Design the runner that guides a delivery robot's battery. Four identical ones hold the pack, two below and two upside down above. The pack weighs 12 kg and measures 300 mm lengthwise, 186 across and 106 high; it slides out crosswise. Allow for 5 g shocks.

Take the pack's middle as datum and design a lower runner, at one lengthwise end.

- The floor plate lies 79 mm below; M4 screws come up through it, 142 mm out and 45 mm to each side.
- A felt strip, 10 mm wide and 2.5 thick when squeezed, goes between runner and pack.
- Leads up to 7 mm thick cross the runner lengthwise, 70 mm below the datum, at 10, 29 and 60 mm to each side.
- On the upper runners, lead clips with M3 screws sit on the side away from the pack, 43 mm above the datum, at 38 and 63 mm to each side.
- A latch bar is held by an M4 screw in either end, 155 mm out and 47 mm below.

The bulkhead stands 198 mm out. We need 200 a year.

The runner has to carry the pack, stop it lengthwise and let leads through, with the same section all along. That suits an extrusion in 6063-T6, sawn to 186 mm. All four places share one profile, so one die is enough.

The felt lies right above a 12 mm thick leg, which takes the weight straight down to the floor. At 5 g, two lower runners share 590 N, which is little for this section. A lip rises 16.5 mm above the ledge and leaves the pack 0.8 mm of play at its end. The lip is 9.2 mm thick because it holds the latch's M4 thread in its end and the clips' M3 threads, 5.5 mm deep, in its back.

Six 14 mm holes through the leg pass the leads with room to spare. They leave 7.5 mm of metal under the ledge, and the M4 floor threads sit between them. The surface is anodised.

The model, in FreeCAD:

```python
"""Battery runner. Extruded; the battery slides on the felt of four of these, and the leads pass through the lower ones"""

import math
import FreeCAD as App
import Part
from FreeCAD import Vector

THREAD_PITCH = {2: 0.4, 2.5: 0.45, 3: 0.5, 4: 0.7, 5: 0.8, 6: 1, 8: 1.25, 16: 1.5}
FRAME_Z = 79
BATTERY_X = 150
BATTERY_Y = 93
BATTERY_Z = 53
BATTERY_PLAY = 0.8
FELT_T = 2.5


def drilled(places, inward, d, depth):
    return [Part.makeCylinder(d / 2, depth, place, inward) for place in places]


def tapped(places, inward, m, depth):
    """Blind thread, with the core hole running on below it."""
    core, floor = m - THREAD_PITCH[m], depth + 2 * THREAD_PITCH[m]
    tip = core / 2 * math.tan(math.radians(31))
    holes = []
    for place in places:
        thread = Part.makeCylinder(m / 2, depth, place, inward)
        core_hole = Part.makeCylinder(core / 2, floor - depth, place + inward * depth, inward)
        point = Part.makeCone(core / 2, 0, tip, place + inward * floor, inward)
        holes.append(thread.multiFuse([core_hole, point]))
    return holes


RUNNER_SCREWS = [Vector(BATTERY_X - 8, y, -FRAME_Z) for y in (-45, 45)]
LEDGE_X, LEDGE_Z = BATTERY_X + BATTERY_PLAY, -BATTERY_Z - FELT_T
RUNNER_SECTION = [(BATTERY_X - 14, -FRAME_Z), (BATTERY_X - 2, -FRAME_Z), (BATTERY_X - 2, -BATTERY_Z - 8), (BATTERY_X + 10, -BATTERY_Z - 8), (BATTERY_X + 10, -BATTERY_Z + 14),
                  (LEDGE_X, -BATTERY_Z + 14), (LEDGE_X, LEDGE_Z), (BATTERY_X - 14, LEDGE_Z)]
LATCH_SCREW = (BATTERY_X + 5, 6 - BATTERY_Z)
RUNNER_WAYS = [Vector(BATTERY_X - 2, y, -70) for y in (-60, -29, -10, 10, 29, 60)]
RUNNER_CLIPS = [Vector(BATTERY_X + 10, y, 10 - BATTERY_Z) for y in (-63, -38, 38, 63)]

points = [Vector(x, -BATTERY_Y, z) for x, z in RUNNER_SECTION]
section = Part.Face(Part.makePolygon(points + points[:1]))
runner = section.extrude(Vector(0, 2 * BATTERY_Y, 0))

holes = tapped(RUNNER_SCREWS, Vector(0, 0, 1), 4, 12)
holes += drilled(RUNNER_WAYS, Vector(-1, 0, 0), 14, 12)
holes += tapped(RUNNER_CLIPS, Vector(-1, 0, 0), 3, 5.5)
for side in (1, -1):
    x, z = LATCH_SCREW
    holes += tapped([Vector(x, side * BATTERY_Y, z)], Vector(0, -side, 0), 4, 10)

result = runner.cut(holes)
Part.show(result)
```
